A small relief valve inside a steering pump's spool needs a seat for its 4 mm ball, which a spring holds shut with 43 N and which must open at about 88 bar. The seat goes into the spool's tail, where an M8 x 1 thread runs from 3 to 11 mm deep; its sealing edge must lie 8.5 mm in from the tail's face, with a 0.5 mm shim, 8 x 10 mm, under its head for setting the pressure. Outside the tail it has the inside of a coil spring, 10.7 mm across, and 12 mm of length, and it must hold a rimmed filter disc of 5 x 1 mm ahead of the bore; the oil reaches 120 °C, and 20,000 are wanted a year.

Force and pressure give the bore: 43 N / 8.8 MPa = 4.9 mm2, which is 2.5 mm across. The ball closes on the bore's edge at the end of the shank, and the shank is 9 mm long, so that with the 0.5 mm shim the edge lies 8.5 mm in.

A small screw of this shape is quickest to cold head from 23MnB4 bolt steel, with the thread rolled and the bore drilled and reamed. The hexagon is 9 mm across flats and 10.4 over its corners, so it just passes inside the spring and a socket can still turn it when the pressure is set. The first 1.5 mm under the head has no thread and keeps the blank's 7.35 mm.

The 3 mm head has a 5 mm drilled pocket that takes the filter disc by a press fit.

The model, in CadQuery:

```python
"""Relief seat. Tightened on its shim to 4 N m, while a collet holds the spool's stem.
z = 0 is the underside of the head and +z runs into the spool; with the 0.5 mm shim, the tail's face lies at z = 0.5."""

from math import cos, radians, tan
import cadquery as cq

SEAT_M = 8
SEAT_BLANK = 7.35
SEAT_L = 9
SEAT_AF = 9
SEAT_HEAD = 3
SEAT_BORE = 2.5
SCREEN_D = 5
SCREEN_DEPTH = 3


def turned(points):
    """A round body about z, from (radius, height) points."""
    return cq.Workplane("XZ").polyline(points).close().revolve(360, (0, 0, 0), (0, 1, 0))


def drilled(d, depth):
    """The room that a 118 degree drill leaves along +z, to the depth of its tip."""
    return turned([(0, 0), (d / 2, 0), (d / 2, depth - 0.3 * d), (0, depth)])


def hexagon_head(af, z0, z1):
    """A hexagon with its outer corners, at z0, chamfered at 30 degrees."""
    return (
        cq.Workplane("XY", origin=(0, 0, z0))
        .polygon(6, af / cos(radians(30)))
        .extrude(z1 - z0)
        .intersect(turned([(0, z0), (af / 2 - 0.3, z0), (af * 0.6, z0 + (af * 0.1 + 0.3) * tan(radians(30))), (af * 0.6, z1), (0, z1)]))
    )


SEAT = [(SEAT_BLANK / 2, 0), (SEAT_BLANK / 2, 1.5), (SEAT_M / 2, 1.5), (SEAT_M / 2, SEAT_L)]

result = (
    hexagon_head(SEAT_AF, -SEAT_HEAD, 0)
    .union(turned([(0, 0), *SEAT, (0, SEAT_L)]))
    .cut(cq.Workplane("XY").circle(SEAT_BORE / 2).extrude(2 * SEAT_L, both=True))
    .cut(drilled(SCREEN_D, SCREEN_DEPTH).translate((0, 0, -SEAT_HEAD)))
)
```
